- Hangs in the mouth of a parts hopper, holds back the heap and lets one layer of small plastic parts pass beneath. It must give way to a part that jumps against it.
- Datum: the feeder's floor, z = 0. The floor jumps by up to 8.5 mm here.
- The gap below the flap must be adjustable from 10 to 50 mm without tools to cut or swap.
- Side walls: 198 mm apart.
- It hangs on the hopper side of a plate whose lower edge is at z = 72. The plate has M4 threads at 55 mm either side of the middle, z = 82. A strip 20 mm high, from z = 72 to 92, presses the flap on the plate.
- Load: the heap's push, about 300 Pa.
- The operator should see the parts behind it. 200 a year.

It must yield to a jumping part and still hold a heap, so I use clear silicone of 80 Shore A and settle the thickness by its bend. At the lowest setting 62 mm hangs free. With a modulus of about 10 MPa, 300 Pa pushes the edge of a 5 mm flap out by some 5 mm. At 3 mm it would be about 25 mm, and the edge would lift by some 6 mm, too much for a 10 mm gap.

Two upright slots make the adjustment. Each is 4.5 mm wide with its end centres 40 mm apart, from 32 to 72 mm above the flap's lower edge. Those two ends give gaps of exactly 50 and 10 mm.

The flap is 86 mm high. At the 10 mm gap its top is at 96, so the strip still grips it over its full height. It is 197.4 mm wide, 0.3 mm clear of each wall. The outline and the slots are laser-cut from flat sheet, with no tool to pay for.

CAD program (OpenSCAD, mm):

```openscad
// Metering flap, drawn at a gap of 20 mm. Here the feeder's floor is at z = 164, and the plate's face at y = 594.

$fn = 96;

CLEAR_4 = 4.5;
BOARD_Z = 150;
BOARD_T = 10;
BOARD_TOP = BOARD_Z + BOARD_T;
FEED_T = 4;
RIM_INSIDE = 103;
SLIP = 0.3;
HOPPER_Y = 584;
HOPPER_T = 10;
LIP_T = 3;
LIP_GAP = 1;
HOPPER_SHOULDER = 236;
HOPPER_HALF = RIM_INSIDE - LIP_GAP - LIP_T;
METER_GAP = 20;
METER_RANGE = [10, 50];
FLAP_T = 5;
FLAP_HIGH = 86;
FLAP_STRIP = 20;
FLAP_HOLES = [-55, 55];

FLAP_Y = HOPPER_Y + HOPPER_T;
FLAP_Z = BOARD_TOP + FEED_T + METER_GAP;
FLAP_THREAD_Z = HOPPER_SHOULDER + FLAP_STRIP / 2;

least = METER_RANGE[0];
most = METER_RANGE[1];

module rounded_rectangle(size, r) {
    offset(r = r)
        square([size[0] - 2 * r, size[1] - 2 * r], center = true);
}

module upright_slot(travel, d) {
    hull()
        for (y = [-travel / 2, travel / 2])
            translate([0, y])
                circle(d = d);
}

translate([0, FLAP_Y + FLAP_T, 0])
    rotate([90, 0, 0])
        linear_extrude(FLAP_T)
            difference() {
                translate([0, FLAP_Z + FLAP_HIGH / 2])
                    rounded_rectangle([2 * (HOPPER_HALF - SLIP), FLAP_HIGH], 2);
                for (x = FLAP_HOLES)
                    translate([x, FLAP_THREAD_Z + METER_GAP - (least + most) / 2])
                        upright_slot(most - least, CLEAR_4);
            }
```
